- Lies on top of a battery's plate pack. It stops a hydrometer's tip from damaging the separators, and keeps separators and side spacers from floating up. Datum: separator tops, at the pack's centre.
- Two lead straps run across the pack, their undersides 3 mm up. Their inner edges are 11 mm either side of the centre line.
- Plate lugs rise through the straps, 16 mm either side of that line.
- The guard goes in from the side, after the straps are fixed.
- Jar: 94 mm inside, along the straps. The side spacers start 42.8 mm from the centre.
- A filling tube, 14 mm across, ends 3 mm up at the centre. Water must flow out of it.
- Sulphuric acid; gas rises from below.
- 20,000 a year.

With only 3 mm under the straps, the guard is a shallow tray, 2.8 mm high, that slides in between the lugs. It is moulded in PP, which the acid does not attack.

Its 31.5 mm width leaves 0.25 mm to the lugs on each side and puts 4.75 mm under each strap, so it cannot lift out. Its 93 mm length almost fills the jar and reaches over the middle of each side spacer's top.

The floor is 1.2 mm thick, which keeps 1.8 mm free below the filling tube. A rim as thick as the floor stiffens it and reaches up to the straps.

Gas and acid pass through 58 holes of 3 mm, staggered on a 7.5 mm grid. They are too small for a hydrometer's tip.

CAD program (build123d, mm):

```python
"""Top guard."""

from build123d import *

DRAFT = 1
GUARD_W, GUARD_L, GUARD_H, GUARD_T, GUARD_R, GUARD_HOLES = 31.5, 93, 2.8, 1.2, 2, (3, 12)
HOLE_D = 3
HOLE_PITCH = 7.5
CUT = Mode.SUBTRACT


def rims(builder, z):
    """The edges that lie at height z, shortest first."""
    return builder.edges().filter_by(Plane.XY).filter_by_position(Axis.Z, z - 0.01, z + 0.01).sort_by(SortBy.LENGTH)


def perforation(columns, rows):
    """Centres of a staggered field of holes."""
    grids = [GridLocations(HOLE_PITCH, HOLE_PITCH, columns - odd, rows - odd) for odd in (0, 1)]
    return [(at.position.X, at.position.Y) for grid in grids for at in grid.local_locations]


# A sieve that keeps a hydrometer off the separators; its rim lies under both straps, and holds separators and packing spacers down
with BuildPart() as guard:
    with BuildSketch():
        RectangleRounded(GUARD_W, GUARD_L, GUARD_R)
    extrude(amount=GUARD_H, taper=DRAFT)
    with BuildSketch(Plane.XY.offset(GUARD_H)):
        RectangleRounded(GUARD_W - 2 * GUARD_T, GUARD_L - 2 * GUARD_T, GUARD_R - GUARD_T)
    extrude(amount=GUARD_T - GUARD_H, taper=DRAFT, mode=CUT)
    fillet(rims(guard, GUARD_T), GUARD_T / 2)
    with Locations(perforation(*GUARD_HOLES)):
        Hole(HOLE_D / 2)

result = guard.part
```
